Under the base of a small high-vacuum pump, a closed cup must hold the motor's stator, carry off its heat and keep out 1 bar of air. With the cup's underside as zero, the stator core is 56 mm across and lies from 11 to 26 mm, its winding is 49 mm across from 5 to 32 mm, and the shaft turns down to 7 mm. The base's face lies at 43 mm; its spigot, 65.94 mm across with an O-ring at 39.3 mm, reaches 7 mm down into the cup. Three M5 × 45 screws on a 78 mm circle pass up into the base, 10 mm deep, and three 10 mm rubber feet are bonded underneath on an 86 mm circle; 1,000 cups are needed a year.

Heat and vacuum both ask for a solid wall, so this is a thick cup turned from aluminium 6061, 100 mm across and 43 mm high. The wall round the stator is 22 mm, enough to take the three screws, and the floor is 4 mm.

The stator is held by shrinkage alone: its seat is bored 0.08 mm under 56 mm. Warming the cup by about 62 K cancels that, and a little more lets the stator drop in onto a ledge at 11 mm. The tight fit is also the path for the heat.

Seat and 66 mm register are turned together, which keeps the stator centred on the shaft. A cone at the mouth leads the O-ring in. Screw heads sink 8 mm into the underside, clear of the bench. Two grooves, 4 mm wide and 3 mm deep, add about a quarter to the side's surface. Three small blind holes, 4 mm deep, are drilled in the side.

The model, in CadQuery:

```python
"""Motor housing."""

import cadquery as cq

FOOT_H = 3
MOTOR_H = 43
EDGE = 0.5
STATOR_SHRINK = 0.08
STATOR_D = 56
Z_CORE = 14
MOTOR_D, REGISTER_D, REGISTER_H, MOTOR_FLOOR = 100, 66, 7, 4
COOLING_GROOVES = [(z, 4, 94) for z in (22, 30)]  # z of its middle, width, root diameter
SMALL_HOLES = [(292.5, 11, MOTOR_D / 2, 2.5), (254, 21.5, 47, 1.5), (271, 21.5, 47, 1.5)]  # angle, z, radius, d
SMALL_HOLE_DEPTH = 4
MOTOR_PCD = 78
MOTOR_SCREW_START = 60
MOTOR_SCREW_SEAT = 8

outer_r = MOTOR_D / 2
stator_r = (STATOR_D - STATOR_SHRINK) / 2
ledge_r = (STATOR_D - 3) / 2
register_r = REGISTER_D / 2
stator_z = Z_CORE - FOOT_H
register_z = MOTOR_H - REGISTER_H - 3

# Half the section as (radius, z) points, with the chamfers cut
MOTOR_HOUSING = [
    (0, 0),
    (outer_r - EDGE, 0),
    (outer_r, EDGE),
    (outer_r, MOTOR_H - EDGE),
    (outer_r - EDGE, MOTOR_H),
    (register_r + 1, MOTOR_H),
    (register_r, MOTOR_H - 2),
    (register_r, register_z),
    (stator_r + EDGE, register_z),
    (stator_r, register_z - EDGE),
    (stator_r, stator_z),
    (ledge_r, stator_z),
    (ledge_r, MOTOR_FLOOR),
    (0, MOTOR_FLOOR),
]

cup = cq.Workplane("XZ").polyline(MOTOR_HOUSING).close().revolve(360, (0, 0, 0), (0, 1, 0))

for z, width, root in COOLING_GROOVES:
    cup = cup.cut(
        cq.Workplane("XY", origin=(0, 0, z - width / 2)).circle(MOTOR_D).circle(root / 2).extrude(width)
    )

screws = cq.Workplane("XY").polarArray(MOTOR_PCD / 2, MOTOR_SCREW_START, 360, 3)
cup = cup.cut(screws.circle(2.75).extrude(MOTOR_H))
seats = cq.Workplane("XY").polarArray(MOTOR_PCD / 2, MOTOR_SCREW_START, 360, 3)
cup = cup.cut(seats.circle(5).extrude(MOTOR_SCREW_SEAT))

for angle, z, radius, d in SMALL_HOLES:
    cup = cup.cut(
        cq.Workplane("YZ", origin=(radius, 0, z))
        .circle(d / 2)
        .extrude(-SMALL_HOLE_DEPTH)
        .rotate((0, 0, 0), (0, 0, 1), angle)
    )

result = cup
```
